**Job:** carry a star tracker on the end of a slanted hood, through which it looks out of a satellite.

**The hood** is an aluminium tube, 130 mm outside with a 3 mm wall, cut square at this end. Part and hood stay together for good.

**The tracker** weighs 3.2 kg and is 200 mm tall.
- Its base measures 150 × 130 mm, with four 5.5 mm holes at ±65 and ±45 mm from the optical axis, in ears 6 mm thick.
- A round snout of 96 mm reaches 26 mm past the base into the hood.
- It must come off again for service.

**Loads:** 5 g along the craft and 1.8 g across it at launch.

**Accuracy:** the tracker's seat must lie square to the tube, and no stray light may get in beside the snout.

Four are needed a year.

A flat plate does this: it closes the tube's end and gives the tracker a seat. It is laser-cut from 10 mm aluminium 6061-T6, which welds to the hood, and is faced to 8 afterwards.

At 150 × 140 it covers the tracker's base and leaves a ledge of at least 5 outside the tube for the weld. The hole of 100 passes the 96 snout with 2 all round and closes the rest of the tube to light.

The four M5 threads lie 79 from the axis, outside the tube's radius of 65, so the screws can pass right through without touching the hood. The plate is 8 thick, which gives each screw 8 of thread. In launch the tracker pulls with about 170 N at mid-height; over holes 90 apart that is about 100 N a screw.

The weld pulls the plate out of flat, so the tracker's seat is faced after welding, square to the tube. The holes are tapped after welding too, because weld heat would distort finished threads.

The model, in CadQuery:

```python
"""Tracker flange."""

import cadquery as cq

EAR_W = 20
TRACKER_W = 150
TRACKER_EYE = 100
TRACKER_HOOD_D = 130
TRACKER_FLANGE_T = 8


def corners(across, along):
    return [(x * across / 2, y * along / 2) for x in (-1, 1) for y in (-1, 1)]


def ears(across, along):
    """The four screw holes in a unit's side flanges."""
    return corners(across - EAR_W, along - 2 * EAR_W)


def flat_plate(across, along, r, t, holes, d):
    return (
        cq.Workplane("XY")
        .rect(across, along)
        .extrude(t)
        .edges("|Z")
        .fillet(r)
        .faces(">Z")
        .workplane(origin=(0, 0, t))
        .pushPoints(holes)
        .hole(d)
    )


TRACKER_HOLES = ears(TRACKER_W, TRACKER_W - EAR_W)

flange = (
    flat_plate(TRACKER_W, TRACKER_HOOD_D + 10, 6, TRACKER_FLANGE_T, TRACKER_HOLES, 5)
    .faces(">Z")
    .workplane(origin=(0, 0, TRACKER_FLANGE_T))
    .hole(TRACKER_EYE)
)

result = flange
```
